Design the bearing housing that hangs under a robot's frame and holds one end of a rocker's pivot shaft. From the shaft's axis, the frame's flat pad is 40 above and has two M8 threads, 35 to either side, square to the shaft. The housing takes a pressed-in flanged bush of 23 outside diameter and 20 length, whose flange lies on one face. The robot's weight comes down through it onto the shaft, up to 7 kN; only the empty rocker ever pulls the other way. The rocker's drive wheel also pushes it fore and aft, square to the shaft, with up to 2.3 kN. It must come off downwards for service. At four to a robot, 1,600 are made a year.

The load pushes the housing up against the pad, so the screws hold only the rocker's own weight, and clamp the housing against the drive wheel's push. Two M8 of class 8.8, tightened to 25 N m, press with some 30 kN; at a friction of 0.1 that holds 3 kN, against 2.3. That allows a plain flat profile.

It is laser-cut from 20 mm S355, as thick as the bush is long. A neck 48 wide leads straight from the bore to the pad. Beside the bore, 12.5 mm of wall remain on each side. 7 kN over the neck's 48 x 20 are only 7 MPa.

Two ears, 16 deep, spread it to 94 along the pad. Each has a 9 mm hole drilled upright, edgeways through the plate, with 5.5 of wall to either side, and the screws go in from below.

The bore is reamed H7 after cutting, since a laser's edge is too rough for a pressed bush. The face that meets the pad is cut 1 high and milled to size, parallel to the bore: a laser can leave it 0.2 out of square over the plate's 20, and the shaft has only some 0.05 of play in its bush. Chamfers of 0.5 on both faces let the bush enter from either side, so one part serves every place.

The model, in FreeCAD:

```python
"""Pivot block."""

import FreeCAD as App
import Part
from FreeCAD import Vector

DECK_Z, DECK_T = 150, 6
WALL_Z1 = DECK_Z - DECK_T
PIVOT_Z = 92
PIVOT_BUSH = 23
PIVOT_T = 20
PIVOT_BOLTS = 70
PAD_T = 12
PIVOT_EAR = 16
CLEAR = {3: 3.4, 4: 4.5, 5: 5.5, 6: 6.6, 8: 9}
LEAD_IN = 0.5
X = Vector(1, 0, 0)
Z = Vector(0, 0, 1)


def boss(d, length, points, way):
    """Cylinders that start at the points and run along way."""
    return [Part.makeCylinder(d / 2, length, p, way) for p in points]


def lead_in(d, points, way):
    """The chamfer at a bore's mouth."""
    return [Part.makeCone(d / 2 + LEAD_IN, d / 2, LEAD_IN, p, way) for p in points]


top = WALL_Z1 - PAD_T - PIVOT_Z
x0 = -PIVOT_T / 2
ear = PIVOT_BOLTS / 2 + 12
outline = Part.makePolygon([
    Vector(x0, -24, 0),
    Vector(x0, -24, top - PIVOT_EAR),
    Vector(x0, -ear, top - PIVOT_EAR),
    Vector(x0, -ear, top),
    Vector(x0, ear, top),
    Vector(x0, ear, top - PIVOT_EAR),
    Vector(x0, 24, top - PIVOT_EAR),
    Vector(x0, 24, 0),
])
arc = Part.Arc(Vector(x0, 24, 0), Vector(x0, 0, -24), Vector(x0, -24, 0)).toShape()
pivot = Part.Face(Part.Wire(outline.Edges + [arc])).extrude(X * PIVOT_T)

cuts = boss(PIVOT_BUSH, PIVOT_T, [Vector(x0, 0, 0)], X)
for s in (1, -1):
    cuts += lead_in(PIVOT_BUSH, [Vector(s * PIVOT_T / 2, 0, 0)], X * -s)
cuts += boss(CLEAR[8], PIVOT_EAR, [Vector(0, s * PIVOT_BOLTS / 2, top) for s in (1, -1)], Z * -1)
for c in cuts:
    pivot = pivot.cut(c)

result = pivot.removeSplitter()
Part.show(result)
```
